Our submersible carries a radio recovery beacon upright beside its sail. Two brackets hold it, 285 mm apart; design the bracket. Four a year.

From the beacon's axis:
- Beacon: aluminium tube, 45 mm across, 1.3 kg, with the aerial on top. It is taken out upward for servicing.
- Sail: plastic wall, 6 mm thick, round with 430 mm outside radius. The sail's axis is 495 mm away, so its surface is 65 mm from the beacon's axis.
- An M6 screw from inside the sail comes through the wall at each bracket and reaches 14 mm beyond it.

A wave at 3 m/s pushes with about 60 N on each bracket, from any side. Salt water, sun, full depth. Keep metal away from the beacon where you can.

With 60 N to carry, corrosion and the radio matter more than strength. Acetal doesn't corrode, doesn't couple with the beacon's aluminium case and is solid, so depth does nothing to it. Sun makes plain acetal chalk and crack, so the plate must be a black, UV-stabilised grade.

The bracket is flat, milled from 15 mm plate: a ring, a neck and a foot in one outline. The foot is cut to the sail's 430 mm radius, so it sits without rocking. The neck is 30 mm wide; a sideways wave bends it with 60 x 65 / 2,250 = 1.7 MPa.

The ring has a 45.4 mm hole, loose enough to slide the beacon out, and an 11.8 mm wall. An M6 set screw through the front of that wall clamps the case. A plain one would press a bare metal tip on the aluminium, which would pit there in salt water; the screw must have a nylon tip, so that no metal touches the case.

The foot is tapped M6, 18 mm deep, for the screw from inside the sail. Fifteen millimetres of plate leaves 4.5 mm of plastic above and below both threads.

CAD program (CadQuery, mm):

```python
"""Aerial saddle."""

import cadquery as cq

SAIL_R = 430
AERIAL_D = 45
AERIAL_R = 495
SADDLE_T = 15
SADDLE_RING = 12
SADDLE_PLAY = 0.2

d = AERIAL_D
neck = 30

reach, r = AERIAL_R - SAIL_R, d / 2 + SADDLE_RING

part = (
    cq.Workplane("XY")
    .center(-(reach + 10) / 2, 0)
    .rect(reach + 10, neck)
    .extrude(SADDLE_T)
    .union(cq.Workplane("XY").circle(r).extrude(SADDLE_T))
    .cut(cq.Workplane("XY").circle(d / 2 + SADDLE_PLAY).extrude(SADDLE_T))
    .cut(cq.Workplane("XY").center(-reach - SAIL_R, 0).circle(SAIL_R).extrude(SADDLE_T))
)
part = part.cut(
    cq.Workplane("YZ", origin=(-reach - 1, 0, SADDLE_T / 2)).circle(6 / 2).extrude(19)
)
part = part.cut(
    cq.Workplane("YZ", origin=(r, 0, SADDLE_T / 2)).circle(6 / 2).extrude(-(SADDLE_RING + 1))
)

result = part
```
